A gripper's piston is thrown open by its spring, twice a second and at up to 200 mm/s, and needs a soft stop on its front face. That face is the datum. The piston offers a hub: neck 10.5 mm across and 1.1 mm long, then a lip of 11.1 mm, 1.9 mm high in all. Around it, 0.1 mm below the datum, lies a magnet ring of 15 to 18 mm that must not work its way out.

The cylinder is 20 mm in bore, and its flat end wall must meet the stop 2.5 mm ahead of the datum. The spring then still presses with 30 N. Closing starts from this position with air let in at the rim, sometimes at only 0.25 MPa, and must start reliably. Greasy air, room temperature. Quantity: 3,000 a year.

Starting at low pressure decides the face. A flat ring of 17 mm would seal against the end wall and leave the air only π/4 × (20² − 17²) = 87 mm². At 0.25 MPa that is 22 N, less than the spring's 30 N, and the piston would stay put. So six nubs, 2 mm across and 0.5 mm high, make the contact, and air flows between them to the whole piston. They carry 30 / 18.8 = 1.6 MPa at rest.

Moulded urethane is tough enough for the blows and stretches over the hub's lip. The bore is 10.5 mm for the first 1.1 mm and then steps out to 11.3 mm, so the lip lies sunk in the 2 mm ring, 0.6 mm short of the end wall. The 17 mm rim reaches over the magnet and shuts it in.

CAD program (build123d, mm):

```python
"""Bumper."""

from build123d import *

NECK_W = 1.1
HUB_LIP = 0.3
LIP_ROOM = 0.1
BUMPER_D, BUMPER_BORE, BUMPER_T = 17, 10.5, 2
NUBS, NUB_D, NUB_H, NUB_PCD = 6, 2, 0.5, 13.6  # the air gets between them, and so at the whole piston from the start
UP = (Align.CENTER, Align.CENTER, Align.MIN)


def turned(*outline):
    """A half section (radius, z), to be revolved about Z."""
    with BuildSketch(Plane.XZ) as section:
        Polygon(*outline, align=None)
    return section.sketch


def bumper_section(d, bore, thickness):
    """Section of a ring whose bore is stepped for the lip of its hub."""
    step = bore / 2 + HUB_LIP + LIP_ROOM
    return turned((bore / 2, 0), (d / 2, 0), (d / 2, thickness), (step, thickness), (step, NECK_W), (bore / 2, NECK_W))


with BuildPart() as bumper:
    revolve(bumper_section(BUMPER_D, BUMPER_BORE, BUMPER_T), Axis.Z)
    with Locations((0, 0, BUMPER_T)), PolarLocations(NUB_PCD / 2, NUBS):
        Cylinder(NUB_D / 2, NUB_H, align=UP)

result = bumper.part
```
